Strobe, satellite aerial and radio aerial of an underwater vehicle share a small pressure housing on its mast. This is the rear half; a domed front half closes it.

All distances run aft from the face where the halves meet.

1. Light and radio must pass through the wall.
2. 2.0 MPa of seawater outside, air inside.
3. The front half is 64 mm outside. Its mouth is 57 mm across and 5 mm deep, to centre this part for a permanent joint.
4. The electronics are 49.9 mm across and reach 68 mm into this part.
5. A round-ended bed in the mast, 64.2 mm across, receives the outside. The part ends at 116 mm.
6. An M6 post enters from below at 84 mm, 16 mm deep, and pulls down with up to 116 N.
7. Make 12 a year.

Clear acrylic passes both light and radio. At this quantity it is turned from cast rod and polished, with no mould to pay for. Once turned, tapped and polished, it is annealed at about 80 °C and cooled slowly, since the stresses that cutting leaves would let the cement craze it.

The outside is 64 mm with a hemispherical end, to fit the bed. The bore is 50 mm and runs straight for the 68 mm that the electronics need, then closes with an 8 mm corner radius at 76 mm, since a sharp corner would start a crack. The wall is 7 mm. Its highest compression, at the bore, is 2 × 2.0 × 32²/(32² − 25²) = 10 MPa.

Behind the cavity, 40 mm stays solid. That gives the post an M6 thread 18 mm deep with about 5 mm of acrylic between it and the cavity, so the hole never opens a leak path.

A lap 4.9 mm long and 56.9 mm across enters the front half and centres it for cementing.

The model, in OpenSCAD:

```openscad
/* Capsule. The origin is the centre of the face where the halves meet; aft is -x and up is +z.
CAPSULE_JOINT, CAPSULE_END and POST_AT are distances aft of the vehicle's nose. */

$fn = 192;
eps = 0.01;

CAPSULE_JOINT = 1890;
CAPSULE_END = 2006;
CAPSULE_R = 32;
// the halves are cemented on a lap
CAPSULE_BORE_R = 25;
CAPSULE_ROOM = 76;
LAP_R = 28.5;
LAP = 5;
CAPSULE_LENGTH = CAPSULE_END - CAPSULE_JOINT;

function arc(centre, r, from, to, steps = $fn / 4) =
    [for (i = [0:steps])
        let (a = from + (to - from) * i / steps)
        centre + r * [cos(a), sin(a)]];

// Profiles are [x, radius] points.
CAPSULE_OUTSIDE = arc([CAPSULE_R - CAPSULE_LENGTH, 0], CAPSULE_R, 180, 90);
CAPSULE_LAP = [
    [0, CAPSULE_R],
    [0, LAP_R - 0.05],
    [LAP - 0.6, LAP_R - 0.05],
    [LAP - 0.1, LAP_R - 0.55]
];
CAPSULE_INSIDE = concat(
    [[LAP - 0.1, CAPSULE_BORE_R + 0.5], [LAP - 0.6, CAPSULE_BORE_R]],
    arc([-CAPSULE_ROOM + 8, CAPSULE_BORE_R - 8], 8, 90, 180),
    [[-CAPSULE_ROOM, 0]]
);
POST_AT = 1974;
POST_D = 6;
POST_PITCH = 1;
POST_THREAD = 16;

// A place at a radius from the capsule's own axis, with z pointing outward.
module radial(x, clock = 0, radius = 0) {
    translate([x, 0, 0]) rotate([clock, 0, 0]) translate([0, 0, radius]) children();
}

// Revolves a profile of [x, radius] points about the x axis.
module turn(profile) {
    rotate([0, 90, 0])
        rotate_extrude()
            polygon([for (p = profile) [p[1], p[0]]]);
}

// A tapped hole down from the origin, with its drill point and thread.
module tapped(size, length, pitch) {
    r = (size - pitch) / 2;
    depth = length + 2.5 * pitch;
    rotate_extrude()
        polygon([
            [0, eps],
            [size / 2, eps],
            [size / 2, -length],
            [r, -length],
            [r, -depth],
            [0, -depth - r / tan(59)]
        ]);
}

difference() {
    turn(concat(CAPSULE_OUTSIDE, CAPSULE_LAP, CAPSULE_INSIDE));
    radial(CAPSULE_JOINT - POST_AT, 180, CAPSULE_R)
        tapped(POST_D, POST_THREAD + 2, POST_PITCH);
}
```
